A screwdriver bit must stay in its pocket-tool holder when pointed down, yet pull out by hand at about 5 N, and this part does the holding. From the axis of a 1.36 mm post in the holder, the bit's flat edge runs along y = -2.15, with a notch centred at x = 12.2 that is 1.7 mm wide at the mouth, 0.9 mm at the floor and 0.5 mm deep; round the post is a 2.5 mm pocket, 4.1 mm deep and open on one face, with a neck that leads toward the bit below the post. The neck's floor is at y = -1.2 and its roof dips to y = -0.5 at x = 2.2, so it is 0.7 mm high there. The space above the neck's far end is free for movement up to a roof, which rises from y = -0.1 at x = 2.6 to y = 0.55 at x = 10.9, where the holder ends. The bit has 0.05 mm of play each way in its socket. It will see rain, grit and many bit changes, and 100,000 are needed yearly.

There is no room for a screw or a rivet, so the spring holds itself. I roll one end of a 0.4 × 3 mm strip into an eye of 290 degrees that is 0.06 mm tighter than the post. It is pushed in from the open face and grips.

The strip leaves under the eye, through the neck, and runs 11.6 mm to the bit. There it bends down and turns back on itself in a hairpin, whose round nose of 1 mm radius drops into the notch. A round nose rides out again when the bit is pulled, where a square one would lock.

Unloaded, the nose reaches about 0.24 mm below the notch's floor, so the bit is always pressed. To let the bit go, it rises about 0.74 mm. The leg's back then stands at y = 0.33 where the holder ends, 0.2 mm under its roof. That covers the bit's 0.05 mm of play and a hairpin formed 0.1 mm too tall. It is why the straight between the hairpin's two bends is only 0.8 mm long, and the leg climbs by only 1.9 degrees. With 1.1 mm and 3 degrees the nose would press as hard, but the back would reach y = 0.54 under a roof at 0.55, and a hairpin 0.1 mm too tall would jam there. I estimate a pull of 4 to 5 N, to be tested.

The strip is 420 stainless, formed soft because the bends are tight, then hardened and tempered to 46 HRC and passivated.

CAD program (CadQuery, mm):

```python
"""Bit spring. The post's axis stands at (15.4, 4.7), not at the origin."""

from math import cos, radians, sin
import cadquery as cq


def turned(point, angle, about=(0, 0)):
    x, y, a = point[0] - about[0], point[1] - about[1], radians(angle)
    return (about[0] + x * cos(a) - y * sin(a), about[1] + x * sin(a) + y * cos(a))


def polar(r, angle):
    return turned((r, 0), angle)


def shifted(point, r, angle):
    x, y = polar(r, angle)
    return (point[0] + x, point[1] + y)


# The hairpin is low, so that the lifted leg clears the holder's roof
BIT_SPRING = 0.4, 3, (15.4, 4.7), 0.85, 1.9, [(11.6,), (-53, 0.8), (0.8,), (-180, 0.8), (0.5,)]
EYE_ANGLE = 290


def strip(start, heading, moves, t):
    """The side outline of a bent strip, from the moves of its middle line."""
    at, way = start, heading
    places = [(at, way)]  # the start, then the middle and the end of each move
    for size, *radius in moves:
        if radius:
            centre = shifted(at, radius[0] if size > 0 else -radius[0], way + 90)
            places += [(turned(at, a, centre), way + a) for a in (size / 2, size)]
        else:
            places += [(shifted(at, d, way), way) for d in (size / 2, size)]
        at, way = places[-1]

    left = [shifted(p, t / 2, a + 90) for p, a in places]
    right = [shifted(p, t / 2, a - 90) for p, a in places]

    side = cq.Workplane("XY").moveTo(*left[0])
    for i, move in enumerate(moves):
        middle, end = left[2 * i + 1], left[2 * i + 2]
        side = side.threePointArc(middle, end) if len(move) > 1 else side.lineTo(*end)
    side = side.lineTo(*right[-1])
    for i, move in reversed(list(enumerate(moves))):
        middle, end = right[2 * i + 1], right[2 * i]
        side = side.threePointArc(middle, end) if len(move) > 1 else side.lineTo(*end)
    return side.close()


def spring_line(t, width, eye, r, heading, leg):
    """A bit spring's start, first heading and moves: a rolled eye, then the leg, which leaves under it."""
    hand = 1 if heading < 90 else -1
    first = heading - hand * EYE_ANGLE
    return turned((eye[0] + r, eye[1]), first - hand * 90, eye), first, [(hand * EYE_ANGLE, r)] + leg


spring = BIT_SPRING

leaf = strip(*spring_line(*spring), spring[0]).extrude(spring[1] / 2, both=True)

result = leaf
```
